For a toy robot's left arm, design the half of the upper arm that faces the body. It has to keep the arm from rocking in its shoulder pod.

Measure from the elbow point on the seam: y up the arm, x back, z outward.
- Outer half: meets at z = 0, with 2.3 mm sockets, 3 mm deep, at x 2, y 10 and x 0.5, y 25. It has a notch open to the seam for a 4.8 mm pod post at y 35.3, which this half must close.
- Pod: two ribs inside it face each other at x -3.8 and x 4.8, from z -9.6 to -8.3 and y 13 to 26. The arm should bear on them and not on the thin lip of the pod's opening.
- Forearm: points 32 degrees forward of straight down. Its 1.6 mm end wall has a six-sided opening with corners on a radius of about 9.4 mm, at 0, 36, 108, 180, 216 and 288 degrees from front to outward, and must be held from turning and pulling out.
- A 17 N push at the hand puts about 90 N on one pod rib and 1.05 N m on the elbow.
- Yearly need: 100,000.

Rocking is the main problem, so a hollow web grows out of this half towards the body. It is 9 mm from front to back and 14.6 mm high, and ends at z -10.6. Two degrees of draft narrow it until it fits between the pod's ribs with less than 0.1 mm on each side. The ribs act about 5 mm from the arm's face, so 90 N bends the web at only 90 × 5 / 120 mm³ = 3.8 MPa.

The half is moulded in silver ABS with 2.2 mm walls, in the web as well. Two 2.2 mm pegs stand 2.5 mm past the seam and locate the outer half while the cement sets. The plain edge at the top closes the notch over the post.

The elbow end carries half of the six-sided neck, with a disc outside the forearm's wall and a flange of 11 mm radius inside it. A bore of 6.1 mm radius keeps that end from becoming a thick lump.

The model, in build123d:

```python
"""Left upper arm inner."""

import functools
import math
from bisect import bisect
from itertools import accumulate
from build123d import *

WALL = 1.6
DRAFT = 1.0
PIN_DRAFT = 0.9
BORE_DRAFT = 0.6
SKIN_DRAFT = 1.5
SHUT_OFF = 3  # draft of an edge at which the mould's halves slide shut on each other
PAST = 0.5  # how far a room reaches past its seam
FIT = 0.1  # on diameter, in locating sockets
LEAD_IN = 0.3
DOWEL_D, DOWEL_L, DOWEL_BOSS = 2.2, 2.5, 4.6  # pegs that locate two halves
POST = 4.8
ELBOW = (63.5, -28.3)  # where the axes of upper arm and forearm meet, from the shoulder axis
SPLAY, BEND, ROLL = 22, 32, 36  # the upper arm leans out; the forearm bends forward and rolls out
POD_SCREWS = [(52.8, 5.5), (42.2, -14.5)]  # the upper one pins the upper arm
UPPER_ARM = ((-9, -1, 10.8, -4.6, 10, 2.3), (5, -3.8, 10.4, -4.6, 10.8, 2.3), (17, -5, 7.6, -4.2, 10.4, 2.3), (28, -6, 6, -3.6, 9.2, 2.3), (40, -6, 6, -3.4, 8.4, 2.3))
ARM_WALL = 2.2
ARM_DOWELS = [(2, 10), (0.5, 25)]
WEB, WEB_END = (-4, 5, 15.4, 30, 4.2), -10.6  # from the upper arm into the pod
ELBOW_R, ELBOW_KEY, ELBOW_FLANGE = 14.3, 9.3, 11  # the disc behind the forearm


def tan(degrees):
    return math.tan(math.radians(degrees))


def polar(radius, degrees):
    return radius * math.cos(math.radians(degrees)), radius * math.sin(math.radians(degrees))


def section(y, x0, x1, seam, high, n, tilt):
    """Half of a superellipse from x0 to x1 on the seam, high above it. n: 2 an ellipse, 3 full. It leans in by the draft."""
    x, wide = (x0 + x1) / 2, (x1 - x0) / 2
    lean = min(tan(SKIN_DRAFT) * abs(high), 0.6 * wide)
    turns = [k * math.pi / 200 for k in range(201)]
    rise = [math.sin(t) ** (2 / n) if 0 < k < 200 else 0 for k, t in enumerate(turns)]
    fine = [Vector(x + (wide - lean * r) * math.copysign(abs(math.cos(t)) ** (2 / n), math.cos(t)), y + tilt * abs(high) * r, seam + high * r) for t, r in zip(turns, rise)]
    run = [0, *accumulate((b - a).length for a, b in zip(fine, fine[1:]))]
    spots = [(bisect(run, s := run[-1] * k / 12) - 1, s) for k in range(1, 12)]
    points = [fine[0], *(fine[i] + (fine[i + 1] - fine[i]) * ((s - run[i]) / (run[i + 1] - run[i])) for i, s in spots), fine[-1]]
    ways = [Vector(-lean, way * tilt * abs(high), way * high).normalized() * (run[-1] / 12) for way in (1, -1)]
    return Edge.make_spline(points, ways, parameters=list(range(13)), scale=False)


def between(rows, y):
    k = min(max(bisect([r[0] for r in rows], y), 1), len(rows) - 1)
    a, b = rows[k - 1], rows[k]
    return [u + (v - u) * (y - a[0]) / (b[0] - a[0]) for u, v in zip(a, b)]


def faired(rows):
    """Many rows on a fair curve that starts and ends at the given ones and rounds off the corners between them."""
    for _ in range(5):
        cuts = [[u + (v - u) * t for u, v in zip(a, b)] for a, b in zip(rows, rows[1:]) for t in (0.25, 0.75)]
        rows = [rows[0], *cuts[1:-1], rows[-1]]
    return rows


def closed(row, left, how, inset):
    """A row that lies so far from an end which closes over a depth: as a "dome", a "ridge" that keeps most of its width, or "flat" with an edge of that radius."""
    if not how or left >= (depth := max(how[0] - inset, 1)):
        return row
    y, x0, x1, high, n = row
    x, f = (x0 + x1) / 2, 0.12 + 0.88 * math.sqrt(max(1 - (1 - left / depth) ** 2, 0))
    fx, fz, edge = {"dome": (f, f, 0), "ridge": (0.75 + 0.25 * f, f, 0), "flat": (1, 1, depth * (1 - f))}[how[1]]
    return [y, x + (x0 - x) * fx + edge, x + (x1 - x) * fx - edge, high * fz - edge, n]


def even(rows):
    """Rows at even steps along the outline."""
    run = [0, *accumulate(math.hypot(b[0] - a[0], max(abs(v - u) for u, v in zip(a[1:4], b[1:4]))) for a, b in zip(rows, rows[1:]))]
    count = min(max(round(run[-1] / 3.5), 14), 30)
    return [between([[s, *r] for s, r in zip(run, rows)], run[-1] * k / count)[1:] for k in range(count + 1)]


@functools.cache
def body(rows, side, inset=0, start=None, end=None, seam=(0, 0)):
    """The half of a smooth solid on that side of its seam, lofted along y over rows (y, x0, x1, z0, z1, n) and set in by inset.
    The seam lies at z = seam[0] + seam[1] * y; a body that is set in reaches a little past it. start, end: see closed; None cuts square."""
    level = lambda y: seam[0] + seam[1] * y
    rows = faired([(y, x0, x1, abs((z1 if side > 0 else z0) - level(y)), n[side > 0] if isinstance(n, tuple) else n) for y, x0, x1, z0, z1, n in rows])
    low, top, fine = rows[0][0] + inset, rows[-1][0] - inset, []
    for k in range(201):
        y = low + (top - low) * (1 - math.cos(k * math.pi / 200)) / 2
        a, r, b = (between(rows, y + d) for d in (-1, 0, 1))
        r[1:4] = [r[i] + inset * math.hypot(1, (b[i] - a[i]) / 2) * (1 if i == 1 else -1) for i in (1, 2, 3)]
        fine.append(closed(closed(r, y - low, start, inset), top - y, end, inset))
    past, middle, reach = PAST * (inset > 0), (low + top) / 2, (top - low) / 2
    ribs = [section(y, x0, x1, level(y) - side * past, side * (high + past), n, tan(DRAFT) * (middle - y) / reach) for y, x0, x1, high, n in even(fine)]
    skin = Shell.make_loft([Wire([rib]) for rib in ribs]).face()
    rims = skin.edges().sort_by(lambda e: abs(e.position_at(0).Y - e.position_at(1).Y))
    chords = [Edge.make_line(e @ 0, e @ 1) for e in rims[:2]]
    solid = Solid(Shell([skin, *(Face(Wire([e, c])) for e, c in zip(rims, chords)), Face(Wire([*rims[2:], *chords]))]))
    return solid if solid.volume > 0 else Solid(solid.wrapped.Reversed())


def outline(points, z=0, inset=0):
    """A closed wire at height z through corners (x, y) or (x, y, radius), set in by inset."""
    area = sum(a[0] * b[1] - a[1] * b[0] for a, b in zip(points, [*points[1:], points[0]]))
    points = list(points if area > 0 else points[::-1])
    corners = []
    for a, b, c in zip([points[-1], *points], points, [*points[1:], points[0]]):
        p = Vector(b[0], b[1], z)
        u, v = (p - Vector(a[0], a[1], z)).normalized(), (Vector(c[0], c[1], z) - p).normalized()
        turn = math.atan2(u.cross(v).Z, u.dot(v))
        inward = Vector(0, 0, 1).cross(u + v).normalized()
        p += inward * inset / math.cos(turn / 2)
        r = math.copysign(max(b[2] - math.copysign(1, turn) * inset, 0.2), turn) if len(b) > 2 else 0
        corners.append((p - u * r * math.tan(turn / 2), p + inward * r * (1 / math.cos(turn / 2) - 1), p + v * r * math.tan(turn / 2)))
    edges = []
    for (a, m, b), (c, _, _) in zip(corners, [*corners[1:], corners[0]]):
        edges += [Edge.make_line(b, c)] if a == b else [Edge.make_three_point_arc(a, m, b), Edge.make_line(b, c)]
    return Wire(edges)


def prism(points, z0, z1, draft=DRAFT, inset=0):
    """An outline drawn from z0 to z1; it narrows on its way by the draft (and widens by a negative one)."""
    return Solid.make_loft([outline(points, z0, inset), outline(points, z1, inset + tan(draft) * abs(z1 - z0))], ruled=True)


def oblong(x0, x1, y0, y1, r=0):
    return [(x, y, r) if r else (x, y) for x, y in ((x0, y0), (x1, y0), (x1, y1), (x0, y1))]


def turned(profile, at=(0, 0), way="z"):
    """A profile of (radius, height) revolved about an axis along z through at, or about x or y."""
    axis = Axis.Z if way == "z" else Axis.X if way == "x" else Axis.Y
    spot = {"z": lambda r, h: (r, 0, h), "x": lambda r, h: (h, r, 0), "y": lambda r, h: (r, h, 0)}[way]
    return Solid.revolve(Face(Wire.make_polygon([spot(r, h) for r, h in profile])), 360, axis).moved(Pos(*at))


def peg(d, z0, z1, at=(0, 0), draft=PIN_DRAFT):
    """A round post or core pin, d across at z0; it narrows towards z1 by the draft (and widens by a negative one)."""
    return turned([(0, z0), (d / 2, z0), (d / 2 - tan(draft) * abs(z1 - z0), z1), (0, z1)], at)


def halved(solid, side, points=None, inset=0, draft=DRAFT):
    """What lies on that side of z = 0 and within a drafted outline."""
    return solid & prism(points or oblong(-300, 300, -300, 300), -side * PAST * (inset > 0), side * 40, draft, inset)


@functools.cache
def barrel(profile, side, inset=0, way="y", at=(0, 0)):
    """The half on that side of z = 0 of a smooth solid of revolution about y or x, with drafted ends; profile: (place, radius)."""
    near = [(profile[max(k - 1, 0)], profile[min(k + 1, len(profile) - 1)]) for k in range(len(profile))]
    rows = [(s, r - inset * math.hypot(1, (b[1] - a[1]) / (b[0] - a[0]))) for (s, r), (a, b) in zip(profile, near)]
    spot = (lambda s, r: Vector(0, s, -side * r)) if way == "y" else (lambda s, r: Vector(s, 0, -side * r))
    rim = Wire.make_polygon([spot(*rows[-1]), spot(rows[-1][0], 0), spot(rows[0][0], 0), spot(*rows[0])], close=False)
    whole = Solid.revolve(Face(Wire([Edge.make_spline([spot(*r) for r in rows]), *rim.edges()])), 360, Axis.Y if way == "y" else Axis.X)
    ends = profile[0][0] + 0.05, profile[-1][0] - 0.05
    return halved(whole, side, oblong(-50, 50, *ends) if way == "y" else oblong(*ends, -50, 50), inset).moved(Pos(*at))


def disc(radius, a, b, side, way="y"):
    """The half on that side of z = 0 of a disc from a to b along y or x, with drafted faces."""
    whole = turned([(0, a - 1), (radius, a - 1), (radius, b + 1), (0, b + 1)], way=way)
    return halved(whole, side, oblong(-50, 50, a, b) if way == "y" else oblong(a, b, -50, 50))


def block(x0, x1, y0, y1, z0, z1):
    return prism(oblong(x0, x1, y0, y1), z0, z1, 0)


def rib(x0, x1, y0, y1, tip, root):
    """A rib, or the blade of steel that leaves a slot: of that size at its tip, and thicker towards its root."""
    return prism(oblong(x0, x1, y0, y1), tip, root, -DRAFT)


def eased(d, mouth, end, at=(0, 0)):
    """The cutter of a plain bore along z, with a lead-in at its mouth."""
    way, r = math.copysign(LEAD_IN, end - mouth), d / 2
    return turned([(0, mouth - way), (r + 2 * LEAD_IN, mouth - way), (r, mouth + way), (r, end), (0, end)], at)


def dowel(at, root):
    """A peg that stands out past the seam."""
    tip, r = -math.copysign(DOWEL_L, root), DOWEL_D / 2
    return turned([(0, tip), (r - LEAD_IN, tip), (r, tip + math.copysign(LEAD_IN, root)), (r, 0), (r + tan(BORE_DRAFT) * abs(root), root), (0, root)], at)


def dowel_socket(at, root):
    return peg(DOWEL_BOSS, 0, root, at, -PIN_DRAFT) - eased(DOWEL_D + FIT, 0, math.copysign(DOWEL_L + 0.5, root), at)


def pin_slot(d, y, z, mouth, length, draft=0):
    """The cutter of a U-shaped seat for a pin along x at (y, z); it opens so far along z."""
    r, floor = d / 2, z - math.copysign(d / 2, mouth)
    lip = r + tan(draft) * (r + abs(mouth))
    return prism([(y - lip, z + mouth), (y - r, floor, r - 0.02), (y + r, floor, r - 0.02), (y + lip, z + mouth)], -length / 2, length / 2, 0).moved(Plane.YZ.location)


def shell(outside, room, inside, proud=(), seam=Plane.XY, side=1, openings=()):
    """A half shell: the room and the openings are taken out of it but for the ribs and bosses inside. The proud ones also stand out past the seam."""
    with BuildPart() as core:
        add([room, *openings])
        if inside or proud:
            add([*inside, *proud], mode=Mode.SUBTRACT)
    with BuildPart() as half:
        add(outside)
        add(core.part, mode=Mode.SUBTRACT)
        if tips := [tip for boss in proud for tip in (boss - seam * block(-300, 300, -300, 300, 0, side * 300)).solids()]:
            add(tips)
    return half.part


def upper_arm_seat(hand):
    """The upper arm as it lies in its pod."""
    return Pos(hand * ELBOW[0], ELBOW[1]) * Rot(0, 0, hand * SPLAY) * Rot(0, 90, 0)


def elbow_face():
    """The forearm's rear face as it lies on the upper arm, with y along the forearm."""
    return Rot(0, 0, 180 - BEND)


def upper_arm_limbs(side, inset=0):
    web = [prism(oblong(*WEB), -0.6, WEB_END + inset, 2, inset)] if side < 0 else []
    return [body(UPPER_ARM, side, inset), *web]


def elbow_key(y0, y1, grown=0):
    """A hexagon about y, with corners on the seams of both the upper arm and the left forearm."""
    corners = [polar(ELBOW_KEY, a + b) for b in (0, 180) for a in (0, ROLL, 90 + ROLL / 2)]
    return prism(corners, -y0, -y1, 0, -grown).moved(Rot(90, 0, 0))


def upper_arm_form(side, inset=0):
    """The limb, and the disc, neck and flange of the elbow."""
    with BuildPart() as form:
        add(upper_arm_limbs(side, inset))
        add(prism(oblong(-40, 40, -1 - inset, 30), -side, side * 25, -DRAFT).moved(elbow_face()), mode=Mode.SUBTRACT)
        if not inset:
            elbow = [barrel(((-1.8, ELBOW_R - 1.1), (-1.1, ELBOW_R - 0.3), (0, ELBOW_R)), side), halved(elbow_key(-0.6, WALL + 0.8), side), disc(ELBOW_FLANGE, WALL + 0.15, WALL + 1.7, side)]
            add([part.moved(elbow_face()) for part in elbow])
    return form.part


def elbow_bore():
    return turned([(0, -0.5), (ELBOW_KEY - 3.2, 0), (ELBOW_KEY - 3.2, 5), (0, 5)], way="y").moved(elbow_face())


def upper_arm_notch(grown=0):
    """Takes the post of the pod's upper screw."""
    at = (upper_arm_seat(1).inverse() * Pos(*POD_SCREWS[0])).position
    return pin_slot(POST + 0.45 + 2 * grown, at.Y, at.Z, -1 - at.Z, 20, SHUT_OFF)


def upper_arm_half(side):
    """Two pegs of the inner half locate the outer one, which is solid round its notch; the seam is cemented."""
    saddle = rib(-9, 9, UPPER_ARM[-1][0] - 9, 45, -1, 12)
    inside, pegs = ([saddle, *(dowel_socket(at, 12) for at in ARM_DOWELS)], []) if side > 0 else ([], [dowel(at, -12) for at in ARM_DOWELS])
    with BuildPart() as half:
        add(shell(upper_arm_form(side), upper_arm_form(side, ARM_WALL), inside, pegs, side=side))
        add([elbow_bore(), upper_arm_notch()] if side > 0 else elbow_bore(), mode=Mode.SUBTRACT)
    return half.part


@functools.cache
def make_left_upper_arm_inner():
    return upper_arm_half(-1)


result = make_left_upper_arm_inner()
```
